Design the lever that latches an SFP module in its cage and lets go when a wire crank lifts its front. Millimetres: x forward from the cage stop, z from the label face.

- Post through the cover (outer face z 8.55): holding face 2.45 to 2.65 behind the stop, 0.40 to 0.75 high, flush or lower when released. Load: 90 N rearwards at z 8.75.
- Pivot seats: back at x 1.0, z 8.3 to 9.6, y ±3.15 to ±6.45, open forward; hooks above them beyond y ±5.5.
- Body well for the rear end: 4.1 wide, floor z 5.5, x -5.7 to 3.3. Two fibre plugs, side by side with 1.56 between them, reach z 7.25 in it. Cover's inner face: z 8.4.
- Crank: 0.8 wire, axis x 5.4, z 8.4, throw 1.2, pointing forward at rest, turned up 85°.
- Nose surface z 8.0, with a 3.8-wide rib at x 5.0 to 5.8.
- Cover's spring is a tongue that rises forward at 48° from the cover at x 0.1, runs level to x 6.4 and presses down at z 9.95.
- 200,000 a year.

At 90 N the arm decides the material. Between plugs and cover there is room for 1.0 of thickness, 3.6 wide, and a 1.2 rib goes down between the two plugs. Tension plus bending peaks at about 115 MPa, too much for plain nylon but not for die-cast zinc. I cast it in zinc with the parting through the stubs, then tumble and nickel plate it.

The 1.2 stubs take 40 MPa in shear, but their bending at 90 N needs a test. The post's square face stands at x -2.6, 0.65 high, with a ramp behind it to lift the cage's tab.

Under the front pad a curved track leaves 0.4 above the resting crank, so the first 20° of its turn are free. The track ends in a wall leaning 18°, on which the raised crank lies flat. The pad's top is highest at x 3.4, ahead of the pivot, so the spring there holds the post up. The foot sits 0.1 behind the nose's rib, which stops it sliding forward.

CAD program (FreeCAD, mm):

```python
"""Rocker."""

import FreeCAD as App
import Part
from FreeCAD import Vector
from math import cos, radians, sin, tan

HEIGHT = 8.55
POST_FACE = -2.6  # within the standard's 2.5 +0.15 -0.05, also when the cage's tab has pushed the rocker forward by its play
POST_TIP, POST_HEIGHT, POST_FLAT = -4.2, 0.65, 0.5
POST_WIDTH, POST_TOP_WIDTH, POST_TIP_WIDTH = 1.9, 1.3, 0.8
SHEET = 0.15
RAMP_X = 0.1
RAMP_ANGLE = 48
TONGUE_Z = 10.1
DRAFT = 1
PLAY = 0.1
FIT = 0.05
BODY_TOP = HEIGHT - SHEET - PLAY
NOSE_BELLY = 8.0
PIVOT_X, PIVOT_Z, STUB_D, STUB_Y = 1.6, 8.9, 1.2, 6.2
PAD_WIDTH, PAD_REAR, PAD_FRONT, PAD_FALL = 6.0, 0.8, 7.7, 0.15
CROWN_X, RAMP_GAP = 3.4, 0.5  # the tongue presses on the crown, between stubs and foot
ARM_WIDTH, ARM_THICK, ARM_REAR, ARM_FRONT = 3.6, 1.0, -4.3, 0.9
RIB_WIDTH, RIB_X, RIB_Z = 1.2, -2.5, 6.5  # under the arm, between the two plugs
WIRE = 0.8
AXLE_X = 5.4
THROW = 1.2
CAM_X, CAM_Z, CAM_R, CAM_ANGLE = 6.1, 9.2, 1.6, 34  # the crank's track stays 40 degrees off dead centre
STOP_LEAN = 18  # of the wall at the track's end, on which the open crank lies flat


def cam_point(angle):
    """The point of the crank's track at an angle behind its top."""
    return CAM_X - CAM_R * sin(radians(angle)), CAM_Z - CAM_R * (1 - cos(radians(angle)))


CAM_END = cam_point(CAM_ANGLE)
CAM_FRONT = AXLE_X + THROW + WIRE / 2 + PLAY
FOOT_X = CAM_END[0] - (CAM_END[1] - NOSE_BELLY) * tan(radians(STOP_LEAN))
BOTH_SIDES = (1, -1)


def prism(corners, direction):
    """A prism from the corners of its base."""
    return Part.Face(Part.makePolygon(corners + corners[:1])).extrude(direction)


def side(points, reach):
    """A prism across the rocker from a side profile of (x, z) points."""
    return prism([Vector(x, -reach, z) for x, z in points], Vector(0, 2 * reach, 0))


def frustum(center, length, width, height, radius=0):
    """A prism on a centred rectangle that narrows with its height, which may be negative."""
    sections = []
    for z in (0, height):
        inset = abs(z) * tan(radians(DRAFT))
        x, y = length / 2 - (radius or inset), width / 2 - (radius or inset)
        corners = [Vector(-x, -y, z), Vector(x, -y, z), Vector(x, y, z), Vector(-x, y, z)]
        outline = Part.makePolygon(corners + corners[:1])
        if radius:
            outline = outline.makeOffset2D(radius - inset).Wires[0]
        sections.append(outline)
    return Part.makeLoft(sections, True, True).translated(center)


def drafted(x0, x1, width, radius=0, reach=3):
    """A prism that narrows both ways from the parting plane, in which its outline lies."""
    center = Vector((x0 + x1) / 2, 0, PIVOT_Z)
    upper = frustum(center, x1 - x0, width, reach, radius)
    lower = frustum(center, x1 - x0, width, -reach, radius)
    return upper.fuse(lower)


def ramp_side(z):
    """The rocker's back at height z, clear of the tongue's ramp."""
    return RAMP_X + RAMP_GAP + (z - HEIGHT + SHEET / 2) / tan(radians(RAMP_ANGLE)), z


top, under, lip = TONGUE_Z - SHEET, NOSE_BELLY + 0.2, NOSE_BELLY + 0.15
arm_under, post_top = BODY_TOP - ARM_THICK, HEIGHT + POST_HEIGHT

# Pad, whose foot rests on the nose, with the crank's track and stop wall under it
profile = [
    Vector(x, -PAD_WIDTH, z)
    for x, z in [
        (CAM_X, CAM_Z),
        (CAM_FRONT, CAM_Z),
        (CAM_FRONT + FIT, lip),
        (PAD_FRONT, lip),
        (PAD_FRONT, top - PAD_FALL),
        (CROWN_X, top),
        ramp_side(top - 0.35),
        ramp_side(under),
        (CROWN_X, under),
        (FOOT_X - 0.2, NOSE_BELLY),
        (FOOT_X, NOSE_BELLY),
        CAM_END,
    ]
]
track_x, track_z = cam_point(CAM_ANGLE / 2)
track = Part.Arc(profile[-1], Vector(track_x, -PAD_WIDTH, track_z), profile[0]).toShape()
outline = Part.Wire(Part.makePolygon(profile).Edges + [track])
rocker = (
    Part.Face(outline)
    .extrude(Vector(0, 2 * PAD_WIDTH, 0))
    .common(drafted(PAD_REAR, PAD_FRONT, PAD_WIDTH, 0.3))
)
front_top = [
    edge
    for edge in rocker.Edges
    if edge.BoundBox.XMin > PAD_FRONT - 0.4 and edge.BoundBox.ZMin > top - PAD_FALL - 0.01
]
rocker = rocker.makeFillet(0.15, front_top)
for s in BOTH_SIDES:
    relief = frustum(
        Vector((FOOT_X + CAM_X) / 2, s * PAD_WIDTH / 2, NOSE_BELLY),
        CAM_X - FOOT_X,
        WIRE + 2 * PLAY,
        WIRE + PLAY,
    )
    rocker = rocker.cut(relief)  # reliefs for the axle

# Ribbed arm, which reaches under the cover, and pivot stubs
tip, root = (ARM_REAR, arm_under), (PIVOT_X + 0.4, under)
arm = side(
    [tip, (ARM_FRONT, arm_under), root, ramp_side(PIVOT_Z + 0.3), ramp_side(BODY_TOP), (ARM_REAR, BODY_TOP)],
    ARM_WIDTH,
).common(drafted(ARM_REAR, CROWN_X, ARM_WIDTH))
rib = side(
    [(ARM_REAR + PLAY, arm_under), (RIB_X, RIB_Z), (ARM_FRONT - 0.3, RIB_Z), root],
    ARM_WIDTH,
).common(drafted(ARM_REAR, CROWN_X, RIB_WIDTH))
rocker = rocker.fuse(arm).fuse(rib)
for s in BOTH_SIDES:
    stub = Part.makeCylinder(
        STUB_D / 2,
        STUB_Y - PAD_WIDTH / 2 + 0.3,
        Vector(PIVOT_X, s * STUB_Y, PIVOT_Z),
        Vector(0, -s, 0),
    )
    rocker = rocker.fuse(stub)

# SFP latch post: a wedge with a lead-in ramp and a square holding face
post = prism(
    [
        Vector(POST_TIP, POST_TIP_WIDTH / 2, BODY_TOP),
        Vector(POST_TIP, -POST_TIP_WIDTH / 2, BODY_TOP),
        Vector(POST_FACE, -POST_WIDTH / 2, BODY_TOP),
        Vector(POST_FACE, POST_WIDTH / 2, BODY_TOP),
    ],
    Vector(0, 0, post_top - BODY_TOP),
)
for s in BOTH_SIDES:
    flank = prism(
        [
            Vector(POST_FACE, s * POST_WIDTH / 2, HEIGHT),
            Vector(POST_FACE, s * POST_WIDTH / 2, post_top),
            Vector(POST_FACE, s * POST_TOP_WIDTH / 2, post_top),
        ],
        Vector(ARM_REAR - POST_FACE, 0, 0),
    )
    post = post.cut(flank)
post = post.cut(
    side([(ARM_REAR, HEIGHT - 0.15), (POST_FACE - POST_FLAT, post_top), (ARM_REAR, post_top)], POST_WIDTH)
)

result = rocker.fuse(post).removeSplitter()
Part.show(result)
```
